- Job: back a thin plastic band round a robot's base, and at some places hold it by screws.
- Datum: the axis of an M4 screw, on a flat flange. The flange runs 8 mm inward from that axis.
- The band's inner face is an arc of 277 mm radius, 15 mm outward from the datum axis.
- Two M3 screws come through the band, one above the other, 21 and 61 mm above the flange.
- Another shell begins 78 mm above the flange.
- A person pushing the robot leans on the band: 50 N at the upper screw.
- Indoors; 6,000 a year.

An angle does this job: a foot under the M4 screw and an upright behind the band. It is laser cut from 3 mm S235, bent once and zinc plated.

The push sets the thickness. 50 N at 61 mm gives 3.1 N m in the foot; at its screw hole 15.5 × 3 mm of steel is left, which makes about 131 MPa. At 2 mm it would be 295 MPa, over the steel's yield of 235 MPa. The 3 mm also gives an M3 thread six turns, so the upright is tapped and needs no nuts.

The upright's face stands 14.8 mm from the screw axis. Across 20 mm the band curves by 0.2 mm, so the bracket's two edges touch it, and the screws midway between them can draw the band flat there, by 0.2 mm at most. The upright is 69 mm high and the foot ends 7 mm inward, both inside the room given.

The part in build123d (millimetres):

```python
"""Panel bracket."""

from build123d import *

CLEAR = {3: 3.4, 4: 4.5, 5: 5.5, 6: 6.6, 8: 9}  # clearance holes, ISO 273
STOUT = 3  # sheet and bend radius of the brackets that take a hand's force
SKIRT_TOP = 87
PANEL_R = 279
PANEL_T = 2
SKIRT_POST_R = 262
PANEL_SCREW_Z, PANEL_BRACKET_W = (108, 148), 20


def at(x, y, z, axis=(0, 0, 1), x_dir=None):
    """A place whose z points along axis."""
    return Location(Plane((x, y, z), x_dir=x_dir, z_dir=axis))


def beside(points, gap, level=False):
    """The polyline that runs gap to the left of points; level keeps its first point at the same height."""
    corners = [Vector(p) for p in points]
    left = [Vector(a.Y - b.Y, b.X - a.X).normalized() for a, b in zip(corners, corners[1:])]
    shifts = [Vector(1 / left[0].X, 0) if level else left[0], *((a + b) / (1 + a.dot(b)) for a, b in zip(left, left[1:])), left[-1]]
    return [((p + s * gap).X, (p + s * gap).Y) for p, s in zip(corners, shifts)]


def corner(sketch, point):
    return sketch.vertices().sort_by_distance(point)[0]


def strip(points, t, r, level=False):
    """Section of a bent sheet: it lies to the left of points, t thick, with inner radius r."""
    other = beside(points, t, level)
    with BuildSketch() as section:
        Polygon(*points, *other[::-1], align=None)
        for a, b, c, twin in zip(points, points[1:], points[2:], other[1:]):
            outer = (Vector(b) - Vector(a)).cross(Vector(c) - Vector(b)).Z > 0
            fillet(corner(section, b), r + t * outer)
            fillet(corner(section, twin), r + t * (not outer))
    return section.sketch


face = PANEL_R - PANEL_T - SKIRT_POST_R - 0.2  # its edges touch the curved panel
with BuildPart() as bracket:
    with BuildSketch(Plane.XZ):
        add(strip([(-7, 0), (face, 0), (face, PANEL_SCREW_Z[1] + 8 - SKIRT_TOP)], STOUT, STOUT))
    extrude(amount=PANEL_BRACKET_W / 2, both=True)
    Hole(CLEAR[4] / 2)
    with Locations(*[at(face, 0, z - SKIRT_TOP, (1, 0, 0)) for z in PANEL_SCREW_Z]):
        Hole(3 / 2, STOUT)

result = bracket.part
```
